Two of these, front and rear, meet on an upright plane and form a hollow arch over a patient's chest. From the floor and the arch's middle, a lock plate with its top at 418 mm pushes the crown up with 550 N, and hooks on 6 mm shafts at x = ±241, z = 108 mm hold each foot down with 275 N. Rods cross the joint plane: 8 mm ones at (±47.5, 407.5), 76 mm long, and at (±240, 169), 138 mm long, which screws pull tight, and 10 mm handle rods at (±175, 321), 138 mm long. A hand must reach each handle through the leg, and a backboard's tongues, 70 mm wide with lips up to 97 mm high at x = ±240, enter the feet. A drive module's lugs, 75 mm across, enter the crown through its top at 422.3 mm, between two 12 mm ball plungers at x = ±63.5, and a socket's 98 mm flange fills the hole in its underside. Liners close the hollow round the hand openings, held by screws at (±193.5, 296.5). In each leg, a release lever turns on the 8 mm rod, and its 18 mm stem lies in the inner face; a flap on the hook fills an opening in the outer face, 103 mm wide and up to z = 119 mm; an 8 mm spring at z = 128 mm shuts the hook; and a strap stud with a 13 mm neck comes out at z = 170 mm. Each half carries a nameplate on its outside. The chest needs 400 mm between the legs and 326 mm under the crown; outside, 600 by 260 mm is free. It works in rain and damp; 3,000 a year.

Moulded PBT with 30% glass suits a large shape that must stay stiff in damp air. One mould makes both halves: the seam has a 2.5 mm tongue on the right and a matching rebate on the left, so a second shell turned half round fits the first, with 0.15 mm of play.

As a beam on two feet, the arch bends most at the crown, 275 x 0.241 = 66 N·m, so the section there is about 75 mm high. The handle windows begin about 100 mm from the middle, where the moment has fallen to about 60%. Walls are 3.8 mm, with 1.6 mm ribs across the hollow, and ribs and bosses draft 0.6 degrees from the seam.

Bosses take the 8 mm rods 5 mm deep, and a 3 mm seat lies between each rod's end and its screw's head, so the screws clamp the halves on the rods. In the feet, ribs rest on the lips of the board's tongues and hook behind them.

The part in CadQuery (millimetres):

```python
"""Arch shell."""

import math
import cadquery as cq

DRAFT = 0.6  # least draft of moulded walls, degrees
LEAN = math.tan(math.radians(DRAFT))
FAR = 120  # beyond the deepest moulding
ARCH_WALL = 3.8
SEAM_SKIN, SEAM_LAP, SEAM_PLAY = 1.8, 2.5, 0.15  # each shell has a tongue along one leg's seam and a rebate along the other's
ARCH_ROWS = [
    (0, 347, 0, 436, 74, 12, 46, 50, 33, 47),
    (38, 347, 39, 436, 74, 12, 46, 46, 32, 42),
    (62, 347, 73, 436, 74, 12, 46, 37, 31, 29),
    (73, 347, 78, 425, 74, 16, 42, 36, 22, 27),
    (86, 349, 79, 401, 74, 20, 38, 44, 7, 28),
    (105, 346, 110, 395, 74, 18, 35, 52, 11, 33),
    (139, 331, 162, 374, 75, 15, 29, 63, 11, 44),
    (180, 292, 208, 324, 79, 15, 26, 69, 11, 48),
    (213, 243, 238, 256, 80, 12, 21, 67, 10, 47),
    (228, 185, 255, 188, 77, 11, 19, 65, 7, 46),
    (227, 130, 254, 130, 74, 11, 20, 65, 6, 46),
    (224, 88, 257, 88, 76, 12, 21, 68, 6, 50),
    (220, 50, 266, 50, 93, 11, 20, 74, 11, 56),
]
FOOT_Z, NECK_Z = 54, 422.3  # the legs' soles and the module's platform
WINDOW_ROWS = [
    ((251, -2, 188), (234, -2, 215), (219, -2, 220)),
    ((251, 13, 189), (233, 11, 216), (218, 13, 221)),
    ((248, 29, 200), (229, 24, 224), (215, 29, 231)),
    ((243, 43, 223), (222, 37, 240), (209, 42, 247)),
    ((229, 55, 262), (209, 45, 269), (194, 55, 275)),
    ((208, 64, 303), (190, 50, 300), (175, 60, 298)),
    ((179, 68, 341), (164, 51, 330), (151, 59, 321)),
    ((144, 61, 372), (138, 45, 351), (128, 53, 337)),
    ((116, 47, 388), (123, 37, 365), (108, 46, 346)),
    ((97, 29, 397), (118, 22, 371), (98, 29, 347)),
    ((95, -2, 398), (117, -2, 372), (97, -2, 347)),
]
HANDLE_AT = (175, 321)
HANDLE_ROD_D, HANDLE_ROD_L = 10, 138
LINER_SCREW_AT, LINER_SEAT, LINER_BOSS_END = (193.5, 296.5), 73, 70
ROD_D = 8
CROWN_ROD_AT, CROWN_ROD_L = (47.5, 407.5), 76
LEG_ROD_AT, LEG_ROD_L = (240, 169), 138  # the release lever turns on it
SEAT_T, SEAT_D, BOSS_D, ROD_PILOT = 3, 8.2, 12, 5
ARCH_RIBS = [((64, 340), (64, 412)), ((140, 322), (156, 382)), ((192, 254), (244, 272)), ((215, 146), (262, 146))]
RIB_T, RIB_TIP = 1.6, 21
NAMEPLATE = dict(tip=(86, 379), top=389, corner=(57, 363.5), nose=4)
NAMEPLATE_Y = 73.4
STUD_Z = 170
STUD_X = 249
STUD_NECK = 13
STEM_W = 18
STEM_Z = 179.5
CLAW_AT = (241, 108)
CLAW_SHAFT_D = 6
CLAW_SHAFT_L = 80
CLAW_X = 247
CLAW_T = 2
CLAW_W = 36
LATCH_SPRING = dict(wire=0.8, outer=8, coils=6, free=23, x=229.2, z=128)
FLAP_W = 103
FLAP_TOP = 119
FLAP_SHOULDER = 102
GUIDE_X, GUIDE_Z, GUIDE_TILT = 245.5, 62, 1.6  # the foot of the guide rib, which leans in to the tongue's lip, so that the board props the legs apart under load
BOARD_TOP = [(0, 26), (60, 29), (110, 38), (150, 52), (195, 71), (214, 81.5), (232, 88), (244, 89.9), (256, 90)]
TONGUE_X = 243.5
TONGUE_W = 70
LIP_X = 240
LIP_TOP = 97
LIP_PLAY = 0.3
LUG_R = 37.5
SOCKET_FLANGE = 98
PLUNGER_X = 63.5
PLUNGER_D = 12


def blend(net, steps):
    """Rows of points at even steps along the cubic B-spline that has the given rows as control points."""
    ends = [[a * 2 - b for a, b in zip(net[i], net[j])] for i, j in ((0, 1), (-1, -2))]
    rows, out = [ends[0], *net, ends[1]], []
    for k in range((len(net) - 1) * steps + 1):
        i = min(k // steps, len(net) - 2)
        t = k / steps - i
        weights = ((1 - t) ** 3, 3 * t**3 - 6 * t * t + 4, -3 * t**3 + 3 * t * t + 3 * t + 1, t**3)
        out.append([sum((p * (w / 6) for p, w in zip(column, weights)), cq.Vector()) for column in zip(*rows[i:i + 4])])
    return out


def moved_in(rows, depth):
    """The same rows of control points, moved square to their surface."""
    out = []
    for k, row in enumerate(rows):
        along = [b - a for a, b in zip(rows[max(k - 1, 0)], rows[min(k + 1, len(rows) - 1)])]
        normals = [(row[j + 1] - row[j]).cross(along[j] + along[j + 1]).normalized() for j in range(len(row) - 1)]
        pairs = zip([normals[0], *normals], [*normals, normals[-1]])
        out.append([p + (a + b) * (depth / (1 + a.dot(b))) for p, (a, b) in zip(row, pairs)])
    return out


def curve(points):
    """The quadratic B-spline of the given control points, drawn through its knots with its tangents there."""
    inner = list(zip(points[1:-2], points[2:-1]))
    knots = [points[0], *[(a + b) * 0.5 for a, b in inner], points[-1]]
    tangents = [(points[1] - points[0]) * 2, *[b - a for a, b in inner], (points[-1] - points[-2]) * 2]
    return cq.Edge.makeSpline(knots, tangents=tangents, parameters=[float(k) for k in range(len(knots))], scale=False)


def peg(tip, root, d, draft=DRAFT):
    """A boss or core pin: d across at its tip, and wider by its draft toward the root."""
    tip = cq.Vector(tip)
    way = cq.Vector(root) - tip
    if not draft:
        return cq.Solid.makeCylinder(d / 2, way.Length, tip, way)
    return cq.Solid.makeCone(d / 2, d / 2 + way.Length * math.tan(math.radians(draft)), way.Length, tip, way)


def rib(a, b, root, thick):
    """A rib whose free edge runs from a to b; it thickens by its draft along the vector root."""
    a, b, root = cq.Vector(a), cq.Vector(b), cq.Vector(root)
    along = (b - a).normalized()
    across = along.cross(root).normalized()
    rings = [cq.Wire.makePolygon([p + root * k + along * (i * grow) + across * (j * (thick / 2 + grow)) for p, i, j in ((a, -1, -1), (b, 1, -1), (b, 1, 1), (a, -1, 1))], close=True)
             for k, grow in ((0, 0), (1, root.Length * LEAN))]
    return cq.Solid.makeLoft(rings, True)


def prism(points, way):
    return cq.Solid.extrudeLinear(cq.Wire.makePolygon([cq.Vector(p) for p in points], close=True), [], cq.Vector(way))


def block(x, y, z):
    return cq.Solid.makeBox(x[1] - x[0], y[1] - y[0], z[1] - z[0], cq.Vector(x[0], y[0], z[0]))


def slab(low, high, x=(-300, 300), y=(-FAR, 3)):
    """All between two heights, which close in by the draft toward -y."""
    return prism([(x[0], v, z + way * v * LEAN) for v, z, way in ((y[0], low, -1), (y[1], low, -1), (y[1], high, 1), (y[0], high, 1))], (x[1] - x[0], 0, 0))


def along_y(at, y):
    return (at[0], y, at[1])


def arch_section(xi, zi, xo, zo, depth, edge_in, edge_out, shoulder, drop, neck):
    inner, across = cq.Vector(xi, 0, zi), cq.Vector(xo - xi, 0, zo - zi)
    thick = across.Length
    outline = [(-0.07, -2), (0.016 * depth, 0.45 * depth), (0.04 * depth, 0.88 * depth), (edge_in, depth), ((edge_in + edge_out) / 2, depth), (edge_out, depth),
               (thick - drop, shoulder), (thick - 0.05 * neck, neck), (thick - 0.018 * neck, 0.5 * neck), (thick + 0.07, -2)]
    return [inner + across * (t / thick) - cq.Vector(0, y, 0) for t, y in outline]


def arch_body(inset=0.0):
    """The right front quarter of the arch, solid, or the room within a wall of inset."""
    net = [arch_section(*row) for row in ARCH_ROWS]
    net = [[cq.Vector(-p.x, p.y, p.z) for p in row] for row in net[2:0:-1]] + net
    rows = moved_in(blend(net, 5)[7:], inset)
    rows[0] = [cq.Vector(rows[0][0].x, p.y, p.z) for p in rows[0]]
    rows[-1] = [cq.Vector(p.x, p.y, ARCH_ROWS[-1][1]) for p in rows[-1]]
    body = cq.Solid.makeLoft([cq.Wire.assembleEdges([curve(row), cq.Edge.makeLine(row[-1], row[0])]) for row in rows])
    past = 1 if inset else 0
    return body.intersect(slab(FOOT_Z + inset, NECK_Z - inset, (-past, 300), (-FAR, past))).clean()


def window():
    """The right window, open toward +y."""
    net = []
    for outer, crest, inner in ([cq.Vector(x, -y, z) for x, y, z in row] for row in WINDOW_ROWS):
        past = (outer - inner).normalized() * 14
        net.append([outer + past, outer, crest, inner, inner - past])
    rows = blend(net, 6)
    sections = []
    for row in rows:
        apex = row[0] + row[-1] - row[2]  # closes the section on the side away from the crest
        sections.append(cq.Wire.assembleEdges([curve(row), cq.Edge.makeLine(row[-1], apex), cq.Edge.makeLine(apex, row[0])]))
    crest = cq.Vertex.makeVertex(*curve(rows[len(rows) // 2]).positionAt(0.5).toTuple())
    face = min(cq.Solid.makeLoft(sections).Faces(), key=lambda f: f.distance(crest))
    return cq.Solid.extrudeLinear(face, cq.Vector(0, FAR, 0))


def flap_opening():
    """The arched opening at the foot of a leg."""
    half = FLAP_W / 2
    return (
        cq.Workplane("YZ", origin=(CLAW_X + CLAW_T + 0.5, 0, 0))
        .moveTo(-half, FLAP_SHOULDER)
        .lineTo(-half, FOOT_Z - 5)
        .lineTo(half, FOOT_Z - 5)
        .lineTo(half, FLAP_SHOULDER)
        .threePointArc((0, FLAP_TOP), (-half, FLAP_SHOULDER))
        .close()
        .extrude(25)
        .edges("|X").edges(">Z")
        .fillet(14)
        .val()
    )


def nameplate_recess(grow):
    (tip_x, tip_z), (corner_x, low), nose = NAMEPLATE["tip"], NAMEPLATE["corner"], NAMEPLATE["nose"]
    outline = (
        cq.Workplane("XZ", origin=(0, -NAMEPLATE_Y, 0))
        .moveTo(-tip_x + nose, tip_z + nose)
        .threePointArc((0, NAMEPLATE["top"]), (tip_x - nose, tip_z + nose))
        .threePointArc((tip_x, tip_z), (tip_x - nose + 1, tip_z - nose))
        .lineTo(corner_x, low)
        .lineTo(-corner_x, low)
        .lineTo(-(tip_x - nose + 1), tip_z - nose)
        .threePointArc((-tip_x, tip_z), (-tip_x + nose, tip_z + nose))
        .close()
    )
    rounded = outline.val().fillet2D(20, outline.vertices("<Z").vals())
    return cq.Solid.extrudeLinear(rounded.offset2D(grow)[0], [], cq.Vector(0, -5, 0))


TIE_RODS = [(CROWN_ROD_AT, CROWN_ROD_L), (LEG_ROD_AT, LEG_ROD_L)]
SHELF_Z = BOARD_TOP[-1][1] + 0.1


def guide_x(z):
    return GUIDE_X - (z - GUIDE_Z) * math.tan(math.radians(GUIDE_TILT))


def arch_room():
    """The hollow of that quarter, less its ribs and bosses."""
    back = (0, -FAR, 0)
    room = arch_body(ARCH_WALL)
    room = room.cut(*[rib(along_y(a, -RIB_TIP), along_y(b, -RIB_TIP), back, RIB_T) for a, b in ARCH_RIBS]).clean()
    shelf, key = LIP_TOP + 1.15, LIP_X - LIP_PLAY - 1.1
    room = room.cut(
        rib((215, -RIB_TIP, shelf), (265, -RIB_TIP, shelf), back, 2),  # rests on the lip of the board's tongue
        rib((key, -RIB_TIP - 0.5, SHELF_Z), (key, -RIB_TIP - 0.5, shelf), back, 2),  # hooks behind that lip
        rib((GUIDE_X, -RIB_TIP - 1, GUIDE_Z), (guide_x(shelf), -RIB_TIP - 1, shelf), back, 2),  # guides the tongue's end, and stops the shut flap
        rib((CLAW_AT[0], -RIB_TIP - 1, shelf), (CLAW_AT[0], -RIB_TIP - 1, 146), back, RIB_T),
        peg(along_y(CLAW_AT, -CLAW_W / 2 - 0.5), along_y(CLAW_AT, -FAR), CLAW_SHAFT_D + 4.4),
    ).clean()
    room = room.fuse(peg((LATCH_SPRING["x"], 0, LATCH_SPRING["z"]), (233, 0, LATCH_SPRING["z"]), LATCH_SPRING["outer"] + 0.6, 0)).clean()
    room = room.cut(
        *[peg(along_y(at, ROD_PILOT - length / 2), along_y(at, -FAR), BOSS_D) for at, length in TIE_RODS],
        peg(along_y(LINER_SCREW_AT, -LINER_BOSS_END), along_y(LINER_SCREW_AT, -FAR), BOSS_D),
        peg(along_y(HANDLE_AT, 8 - HANDLE_ROD_L / 2), along_y(HANDLE_AT, -FAR), HANDLE_ROD_D + 4.5),
    ).clean()
    room = room.fuse(*[peg(along_y(at, -length / 2), along_y(at, ROD_PILOT + 9 - length / 2), ROD_D + 0.1) for at, length in TIE_RODS]).clean()
    return room.fuse(
        peg(along_y(HANDLE_AT, -HANDLE_ROD_L / 2 - 0.2), along_y(HANDLE_AT, 9 - HANDLE_ROD_L / 2), HANDLE_ROD_D + 0.1),
        peg(along_y(HANDLE_AT, -73.5), along_y(HANDLE_AT, -HANDLE_ROD_L / 2), HANDLE_ROD_D - 1.6),
        peg(along_y(CLAW_AT, -CLAW_SHAFT_L / 2 - 0.2), along_y(CLAW_AT, -CLAW_W / 2), CLAW_SHAFT_D + 0.05, 0.5),
        peg(along_y(CLAW_AT, -71), along_y(CLAW_AT, -CLAW_SHAFT_L / 2), CLAW_SHAFT_D - 1.4, 0.5),
    ).clean()


def arch_notches():
    """Openings across the seam of the two shells."""
    tongue = TONGUE_W / 2 + 0.5
    return [window(),
            peg((0, 0, 340), (0, 0, 354), SOCKET_FLANGE + 0.6, 0),
            peg((0, 0, NECK_Z - 6), (0, 0, NECK_Z + 3), 2 * LUG_R + 2, 0),
            peg((PLUNGER_X, 0, NECK_Z - 6), (PLUNGER_X, 0, NECK_Z + 3), PLUNGER_D + 0.6, 0),
            peg((STUD_X - 1, 0, STUD_Z), (258, 0, STUD_Z), STUD_NECK + 0.2, 0),
            block((212, 232), (-STEM_W / 2 - 0.5, 1), (STEM_Z - 1.3, 228)),
            prism([(214, 1, 45), (214, -tongue, 45), (214, -tongue, SHELF_Z), (214, -RIB_TIP + 2, SHELF_Z + 1.6), (214, 1, SHELF_Z + 3)], (TONGUE_X - 215, 0, 0)),
            block((232, 275), (-FLAP_W / 2 + 1, 1), (45, FOOT_Z + ARCH_WALL + 2)),
            flap_opening()]


def arch_holes():
    """Screw seats and the nameplate's recess, sunk from the front."""
    seats = [(at, length / 2 + SEAT_T, 4.5) for at, length in TIE_RODS] + [(LINER_SCREW_AT, LINER_SEAT, 3.9)]
    holes = [peg(along_y(at, -y), along_y(at, -FAR), SEAT_D, 1) for at, y, d in seats]
    holes += [peg(along_y(at, SEAT_T + 0.5 - y), along_y(at, -y - 1), d, 0) for at, y, d in seats]
    return holes + [nameplate_recess(0.2)]


def arch_quarter():
    quarter = arch_body().cut(arch_room()).clean()
    quarter = quarter.cut(*arch_notches()).clean()
    return quarter.cut(*arch_holes()).clean()


def seam_faces(solid):
    return cq.Workplane(obj=solid).faces("|Y").faces(">Y").vals()


def seam_band(inset, spare):
    """The seam's plane, further than inset from the outside; it stops spare short of the latch spring's axis."""
    x, z = LATCH_SPRING["x"], LATCH_SPRING["z"]
    layer = block((0, 300), (-5, 0), (0, 500)).cut(block((x - 8, x + 8), (-6, 1), (z - spare, z + spare)))
    return seam_faces(arch_body(inset).intersect(layer).clean())[0]


def arch_tongue(quarter):
    band = seam_band(SEAM_SKIN + SEAM_PLAY, 6.5)
    return [cq.Solid.extrudeLinear(strip, cq.Vector(0, SEAM_LAP, 0)) for wall in seam_faces(quarter) for strip in wall.intersect(band).Faces()]


def arch_rebate():
    return cq.Solid.extrudeLinear(seam_band(SEAM_SKIN, 6), cq.Vector(0, -SEAM_LAP - 2 * SEAM_PLAY, 0))


def make_arch_shell():
    quarter = arch_quarter()
    left = quarter.cut(arch_rebate()).clean().mirror("YZ")
    return left.fuse(quarter, *arch_tongue(quarter)).clean()


result = cq.Workplane(obj=make_arch_shell())
```
